This screw turns at 150 rpm and drives the nut of a linear actuator. Zero is the shoulder against which the clutch hub seats; plus points toward the nut.

- Hub: 0 to −42, bore 12.02, mouth chamfered to 12.8, with a 4 mm keyway right through; key 4 × 4 × 20 centred at −21, sunk 2.5.
- Lock nut M12×1: −42 to −50. It clamps the hub.
- Rear thrust bearing and bush, bore 10; the bush lies from −56.7 to −66.7.
- Front thrust bearing, bore 15: 0 to 7.5. Bush, bore 15: 9 to 24.
- Nut: Acme 3/4-5, 28 long, rear face at 29 when retracted, travel 150.
- End stop: washer and buffer, bore 12.2, together 10.5 thick, from 207, held by an M8 screw.

Loads are 2,250 N moving, 11,350 N at rest either way, and 7.5 N m. It runs in grease. Our shop cannot roll threads.

At rest the load passes two small sections. In a push, the shoulder between the 14.98 mm journal and the hub's chamfer has 43 mm² beside the keyway, so it sees 264 MPa. In a pull, the M12×1 root has 91 mm² and sees 125 MPa. That calls for pre-toughened 42CrMo4.

The bar is turned, and the acme thread is cut on a centre, since we cannot roll it. A 13 mm relief, 5.5 mm long, starts where the front bush ends and gives the tool room to run out.

The thread runs from 29.5 to 207 mm. There it steps down to an 11.98 mm tip, 10.5 mm long, which carries the stop and is tapped M8. The diameters fall toward the rear, from 14.98 to 11.98 to 9.98 mm, so bearing, hub and nut slide on in turn. The M12 thread runs 2 mm into the hub, so the lock nut clamps before its thread ends. The bearing and hub seats are ground.

The model, in CadQuery:

```python
"""Lead screw."""

import math
import cadquery as cq

STROKE = 150
COARSE = {3: 0.5, 4: 0.7, 5: 0.8, 8: 1.25}  # thread pitches
NOSE_H = 30
THRUST_SEAT = 16.5
FINE_PITCH = 1
ACME_D, LEAD, ACME_ANGLE, ACME_FLAT, ACME_CLEAR = 19.05, 5.08, 29, 1.85, 0.25  # Acme 3/4-5
ACME_DEPTH = LEAD / 2 + ACME_CLEAR
JOURNAL_D, SEAT_D, TAIL_D, TAIL_L, RELIEF_D, RELIEF_L = 14.98, 11.98, 9.98, 16, 13, 5.5
LOCK_THREAD, LOCK_NUT_T, DRIVE_KEY = 12, 8, (4, 20, 2.5)  # DIN 6885: width, length, depth in the shaft
TIP_D = 11.98
TIP_THREAD = 8
TIP_DEPTH = 19
STOP_WASHER_T = 2.5
BUFFER_L = 8
NUT_ACME_L = 28
THRUST_H = 7.5
HUB_L = 42
Z_HOUSING = 68.5
Z_SHOULDER = Z_HOUSING + THRUST_SEAT - THRUST_H
Z_HUB = Z_SHOULDER - HUB_L
Z_DRIVE_KEY = Z_HUB + HUB_L / 2
Z_LOCK_NUT = Z_HUB - LOCK_NUT_T
Z_NUT = Z_HOUSING + NOSE_H + BUFFER_L
Z_THREAD = Z_NUT + 0.5
Z_ROD = Z_NUT + NUT_ACME_L
Z_TIP = Z_ROD + STROKE
THREAD_L = Z_TIP - Z_THREAD
TIP_L = STOP_WASHER_T + BUFFER_L


def slope(degrees):
    return math.tan(math.radians(degrees))


def section(*points):
    """A face through (radius, z) points, to be revolved about z."""
    return cq.Workplane("XZ").polyline(points).close()


def tapped(d, depth, z=0, way=1):
    """A blind thread of that depth, with the drilled hole beyond it."""
    core, end = d / 2 - COARSE[d] / 2, depth + 2 * COARSE[d]
    hole = section((0, 0), (d / 2, 0), (d / 2, way * depth), (core, way * depth), (core, way * end), (0, way * (end + core / slope(70)))).revolve()
    return hole.translate((0, 0, z))


def feather_key(shaft_d, width, length, depth):
    """A round-ended key that lies in the +x side of a shaft."""
    return cq.Workplane("YZ").workplane(offset=shaft_d / 2 - depth).slot2D(length, width, 90).extrude(width)


def acme_groove(floor, start, length):
    """The turns of an acme groove whose floor lies at that radius, open outward."""
    rise = ACME_DEPTH + 0.3
    mouth = ACME_FLAT / 2 + rise * slope(ACME_ANGLE / 2)
    path = cq.Workplane(obj=cq.Wire.makeHelix(LEAD, LEAD, floor))
    turn = (
        section((floor, -ACME_FLAT / 2), (floor + rise, -mouth), (floor + rise, mouth), (floor, ACME_FLAT / 2))
        .sweep(path, isFrenet=True)
        .solids()
        .val()
    )
    return [turn.copy().moved(cq.Location((0, 0, start + LEAD * i))) for i in range(-1, int(length / LEAD) + 2)]


def screw_steps():
    """Along the screw, whose acme thread starts at 0: its rear end, both ends of the lock nut's thread, and the hub's shoulder."""
    step = Z_LOCK_NUT + 0.3 - Z_THREAD
    return step - TAIL_L, step, Z_HUB + 2 * FINE_PITCH - Z_THREAD, Z_SHOULDER - Z_THREAD


# its acme thread is cut, where a screw maker would roll it
(start, step, threaded, shoulder), end = screw_steps(), THREAD_L + TIP_L
tail, lock, seat, journal, relief, r, tip = [d / 2 for d in (TAIL_D, LOCK_THREAD, SEAT_D, JOURNAL_D, RELIEF_D, ACME_D, TIP_D)]
screw = section(
    (0, start), (tail - 1, start), (tail, start + 1), (tail, step), (lock, step + 1), (lock, threaded), (seat, threaded),
    (seat, shoulder), (journal, shoulder), (journal, -RELIEF_L - 2), (relief, -RELIEF_L), (relief, 0), (r, 1.7),
    (r, THREAD_L - 1.7), (relief, THREAD_L), (tip, THREAD_L), (tip, end), (0, end),
).revolve()
for turn in acme_groove(r - ACME_DEPTH, 0, THREAD_L):
    screw = screw.cut(turn, clean=False)
screw = screw.cut(tapped(TIP_THREAD, TIP_DEPTH, end, -1))
screw = screw.cut(feather_key(SEAT_D, *DRIVE_KEY).translate((0, 0, Z_DRIVE_KEY - Z_THREAD)))

result = screw
```
